- The tread that a user in sports shoes stands on while the foot swings through an oval, tipping up to 28° toe-down.
- Datum: middle of the upper face of a steel seat plate, 210 x 110 x 3 mm. It has 4.5 mm holes 80 mm ahead and behind, 42 mm to each side; 4.2 mm tapping screws come up through them.
- Under the plate runs an arm of open steel tube, 50 mm wide and 40 mm deep. It ends 132 mm behind the datum, and that end should not catch a shin. Ahead it curves upward: its top is about 7 mm above the datum at 196 mm.
- The foot steps on from behind and must not slide off the front or sides.
- Load 1000 N. Sweat and wet soles.
- Needed: 4,000 a year.

Tread, toe guard and screw posts in one piece, 4,000 times a year, means injection moulding. Polypropylene is tough, cheap and indifferent to sweat.

The tread is about 369 x 150 mm, room for a large shoe. It lies 30 mm above the plate on a 3.5 mm skin, stiffened by six cross ribs and two long ones that rest on the steel. The ribs are 2.4 mm thick at the root, thinner than the skin, so they leave little sink in the tread. Four posts take the screws in cored holes, which taper from 3.8 mm at the plate to 3.2 mm at the closed end.

A rim rises 40 mm above the tread at the toe and falls away along the sides. It stops 112 mm behind the middle, so the heel end is open to step on. Fifteen curved bars, 1.5 mm high, grip the sole.

Behind, a skirt drops 28 mm around the arm's end. It does not cover all of it: the arm reaches 43 mm below the datum, so the lowest 15 mm of the open tube stay bare. They lie 68 mm in from the skirt's rear edge, so a shin meets the skirt first, but left open they can still cut an ankle or a hand from below. The arm's designer is therefore asked to close the tube with a 50 x 40 mm end plug, whose head covers the sawn edges, before the pedal is used. The pedal leaves room for it: the ribs stop 3 mm above the tube, so they clear the plug's head. Toward the front the skirt is cut away, rising to 10 mm above the datum at the toe, which clears the curving arm by about 3 mm.

The part in CadQuery (millimetres):

```python
"""Pedal."""

from math import asin, cos, radians, sin, tan
import cadquery as cq

PEDAL_SCREWS = [(x, y) for x in (-80, 80) for y in (-42, 42)]
PILOT = 3.4
PEDAL = [(-200, -76, 68), (196, -76, 50), (196, 76, 50), (-200, 76, 68)]
PEDAL_SKIRT, PEDAL_FLOOR, PEDAL_RIM, PEDAL_WALL = 28, 30, 70, 3.5


def rounded(z, side, back):
    """The outline at height z, moved in by back at the -x end and by side elsewhere."""
    x0, x1, y = PEDAL[0][0] + back, PEDAL[1][0] - side, PEDAL[2][1] - side
    r0, r1 = PEDAL[0][2] - side, PEDAL[1][2] - side
    return (
        cq.Workplane("XY", origin=(0, 0, z))
        .moveTo(x0 + r0, -y)
        .lineTo(x1 - r1, -y)
        .tangentArcPoint((x1, r1 - y), relative=False)
        .lineTo(x1, y - r1)
        .tangentArcPoint((x1 - r1, y), relative=False)
        .lineTo(x0 + r0, y)
        .tangentArcPoint((x0, y - r0), relative=False)
        .lineTo(x0, r0 - y)
        .tangentArcPoint((x0 + r0, -y), relative=False)
        .close()
        .val()
    )


def hull(levels, wall=0):
    """A moulded body, lofted through its levels; with wall, the room inside it."""
    wires = []
    for k, (z, *widths) in enumerate(levels):
        top = k == len(levels) - 1
        if top and wall:
            insets = [max(w + 0.4 * wall, below + 0.1) for w, below in zip(widths, insets)]
        else:
            insets = [w + wall for w in widths]
        wires.append(rounded(z - (wall if top else wall / 2 if k else wall), *insets))
    return cq.Workplane(obj=cq.Solid.makeLoft(wires, True))


def posts(d, z0, z1):
    """Drafted posts or core pins at the screws, of diameter d at their tips z0."""
    height = abs(z1 - z0)
    post = cq.Solid.makeCone(
        d / 2,
        d / 2 + height * tan(radians(0.6)),
        height,
        cq.Vector(0, 0, z0),
        cq.Vector(0, 0, 1 if z1 > z0 else -1),
    )
    return cq.Workplane("XY").pushPoints(PEDAL_SCREWS).eachpoint(lambda loc: post.moved(loc))


def prism(outline):
    return cq.Workplane("XZ").polyline(outline).close().extrude(100, both=True)


def pedal_body(wall=0):
    return hull([(-PEDAL_SKIRT, 0, 0), (PEDAL_FLOOR - 6, 1, 16), (PEDAL_FLOOR, 1.15, 26)], wall)


def pedal_arch():
    return prism([(-110, -PEDAL_SKIRT - 1), (220, -PEDAL_SKIRT - 1), (220, 13), (130, 2), (0, 2)])


ribs = (
    cq.Workplane("XY", origin=(0, 0, PEDAL_FLOOR))
    .rarray(40, 1, 6, 1)
    .rect(2.4, 160)
    .extrude(-PEDAL_FLOOR, taper=0.6)
    .pushPoints([(-10, y) for y in (-20, 20)])
    .rect(320, 2.4)
    .extrude(-PEDAL_FLOOR, taper=0.6)
    .union(posts(9, 0, PEDAL_FLOOR))
    .intersect(pedal_body(PEDAL_WALL / 2))
)

rim = (
    hull([(PEDAL_FLOOR, 1.15, 26), (PEDAL_RIM, 1.9, 27)])
    .cut(hull([(PEDAL_FLOOR, 5.6, 30), (PEDAL_RIM, 4.9, 29)]))
    .intersect(
        prism([(-112, PEDAL_FLOOR), (200, PEDAL_FLOOR), (200, PEDAL_RIM), (-35, PEDAL_RIM - 5), (-60, PEDAL_RIM - 11)])
    )
)

# One curved grip bar, 4 wide, drawn about the centre of its arc
bend = asin(50 / 80)
c, s = cos(bend), sin(bend)
bar = (
    cq.Workplane("XY", origin=(0, 0, PEDAL_FLOOR))
    .moveTo(-82 * c, -82 * s)
    .threePointArc((-82, 0), (-82 * c, 82 * s))
    .tangentArcPoint((-78 * c, 78 * s), relative=False)
    .threePointArc((-78, 0), (-78 * c, -78 * s))
    .tangentArcPoint((-82 * c, -82 * s), relative=False)
    .close()
    .extrude(1.5)
    .val()
)
bars = (
    cq.Workplane("XY")
    .pushPoints([(x + 18 + 80 * c, 0) for x in range(-155, 160, 22)])
    .eachpoint(lambda loc: bar.moved(loc))
)

result = (
    pedal_body()
    .cut(pedal_body(PEDAL_WALL))
    .cut(pedal_arch())
    .union(ribs)
    .cut(posts(PILOT - 0.2, PEDAL_FLOOR - PEDAL_WALL, -1))
    .union(rim)
    .union(bars)
)
```
